A sheet-metal guard over a robot's right track (as seen from the front) ends at the front in a bare edge at shin height, and people walk past it. This piece covers that edge.

The sheet is 3 mm thick. Measured from the corner where its outer face and its top would meet, the edge rises from 42 mm below to 17 mm below, leans inward at 45° to the top, and runs on to 88 mm inward. It lies in one plane across the direction of travel. The track's side runs 18 mm inside the guard's outer face and can wander 2 mm closer. Mud, sun and knocks from boots are normal. The yearly need is 10 pieces.

The edge turns two corners, so a straight bought edging would have to be cut and mitred. Printed PA12 follows it in one piece, needs no mould for ten a year, and is tough enough for boots. It is painted.

The section is a channel. A slot 3.4 mm wide and 9 mm deep takes the 3 mm sheet and leaves 0.2 mm on each face for adhesive. In front of the sheet's edge stand another 9 mm of solid nylon, which take the knocks. Square edges round their front face could still scrape a shin, so they are rounded by 2 mm.

Outside, the trim stands only 2.5 mm proud of the guard. Inside, it reaches 10 mm behind the guard's outer face. That leaves 8 mm to the track, and 6 mm when the track has wandered. The slot is open toward the rear along its whole length, so the trim pushes straight on from the front.

CAD program (build123d, mm):

```python
"""Right front trim."""

from build123d import *

GUARD_T = 3
GUARD_SHELF = 88
GUARD_BEVEL = 17
GUARD_EDGE = [(0, 0), (0, -42), (88, -214), (416, -166), (452, -82), (426, -28), (426, 0)]  # along its top from the front, and down from it


def frame(origin, z, x=None):
    return Location(Plane(origin, x_dir=x, z_dir=z))


def folded(path, thick, radius=None):
    """The section of a bent sheet whose face follows the path, with the metal to its left. Radius is the inner one."""
    radius, points = radius or thick, [Vector(p) for p in path]
    ways = [(b - a).normalized() for a, b in zip(points, points[1:])]
    lefts = [Vector(-w.Y, w.X) for w in ways]
    inward = [lefts[0], *((a + b) / (1 + a.dot(b)) for a, b in zip(lefts, lefts[1:])), lefts[-1]]
    other = [p + n * thick for p, n in zip(points, inward)]
    section = Face(Wire.make_polygon(points + other[::-1]))
    for k in range(1, len(points) - 1):
        left_turn = ways[k - 1].cross(ways[k]).Z > 0
        for corner, outer in ((points[k], left_turn), (other[k], not left_turn)):
            section = section.fillet_2d(radius + thick * outer, [section.vertices().sort_by_distance(corner)[0]])
    return section


ALONG_Y = frame((0, 0, 0), (0, -1, 0), (1, 0, 0))  # its x and y are the robot's x and z, its z is -y
TRIM_W, TRIM_T, TRIM_DEEP = 9, 2.5, 10  # so deep behind the guard's outer face, the trim stays 6 clear of a track that has wandered 2 toward it
end = 0
way = -1

drop = GUARD_EDGE[1][1] if way < 0 else GUARD_EDGE[-2][1]
outside = [(TRIM_T, drop), (TRIM_T, 1 - GUARD_BEVEL), (1 - GUARD_BEVEL, TRIM_T), (-GUARD_SHELF, TRIM_T)]
with BuildPart() as trim:
    extrude(Pos(0, end - way * TRIM_W, 0) * ALONG_Y * folded(outside, TRIM_T + TRIM_DEEP, 2), amount=TRIM_W + 9, dir=(0, way, 0))
    fillet(trim.edges().group_by(Axis.Y)[0], 2)  # all round the front face, to spare shins
    slot = [(0.2, drop - 1), (0.2, 0.08 - GUARD_BEVEL), (0.08 - GUARD_BEVEL, 0.2), (-GUARD_SHELF - 1, 0.2)]
    extrude(Pos(0, end, 0) * ALONG_Y * folded(slot, GUARD_T + 0.4, GUARD_T - 0.2), amount=TRIM_W, dir=(0, -way, 0), mode=Mode.SUBTRACT)

result = trim.part
```
